- Mount for a vision sensor on a round carrying head, 20 mm across, that has an M4 thread on its axis.
- All positions are from that axis, on the head's face (x, y in mm).
- The sensor's side is 59 × 40 mm, centred at (0, −11), and lies flat on the mount. Its corner at plus x, plus y is bevelled by 10 × 8 mm.
- Two M4 screws pass right through the sensor at (−20, 3) and (23, −3), and stand 4 mm out of it.
- Sensor and plugs weigh 0.3 kg.
- 40 a year, in a room that is hosed down.

The sensor's screws come from its far side, so the plate itself has to be the nut. At 4 mm thick it gives the M4 threads one full diameter of engagement and takes the whole of the screw ends. Loose nuts behind the plate would be hard to hold beside the head.

The same thickness holds the sunk pivot screw. Its countersink is 2.25 mm deep, and the sensor lies flat over it.

The plate is 56 mm wide and 25 mm tall, enough to join the three screws and back the upper part of the sensor. The corner beside the sensor's bevel is cut away as well, and all corners are rounded to 4 mm.

It is laser-cut from stainless 304, then tapped, countersunk and tumbled. A weight of 3 N hardly stresses it.

The part in FreeCAD (millimetres):

```python
"""Vision plate."""

import FreeCAD as App
import Part
from FreeCAD import Vector

CLEAR = {3: 3.4, 4: 4.5, 5: 5.5, 6: 6.6, 8: 9, 10: 11, 12: 13}
SUNK_HEAD = {4: 9, 5: 11.2}  # ISO 10642
SENSOR_PLATE_T = 4
VISION_DROP = 11
VISION_SCREWS = ((-20, 14), (23, 8))
VISION_TAPS = [(x, y - VISION_DROP) for x, y in VISION_SCREWS]
corners = ((-27, -16), (29, -16), (29, 3), (15, 9), (-27, 9))
holes = [(4, at) for at in VISION_TAPS]
pivots = ((0, 0),)

outline = Part.makePolygon([Vector(x, y, 0) for x, y in corners + corners[:1]])
plate = Part.Face(outline).extrude(Vector(0, 0, SENSOR_PLATE_T))
uprights = [e for e in plate.Edges if e.BoundBox.ZLength > SENSOR_PLATE_T / 2]
plate = plate.makeFillet(4, uprights)

for d, at in holes:
    plate = plate.cut(Part.makeCylinder(d / 2, SENSOR_PLATE_T, Vector(*at, 0)))

sink = (SUNK_HEAD[4] - CLEAR[4]) / 2  # depth of the 90 degree countersink
for at in pivots:
    plate = plate.cut(Part.makeCylinder(CLEAR[4] / 2, SENSOR_PLATE_T, Vector(*at, 0)))
    plate = plate.cut(
        Part.makeCone(CLEAR[4] / 2, SUNK_HEAD[4] / 2, sink, Vector(*at, SENSOR_PLATE_T - sink))
    )

result = plate
Part.show(result)
```
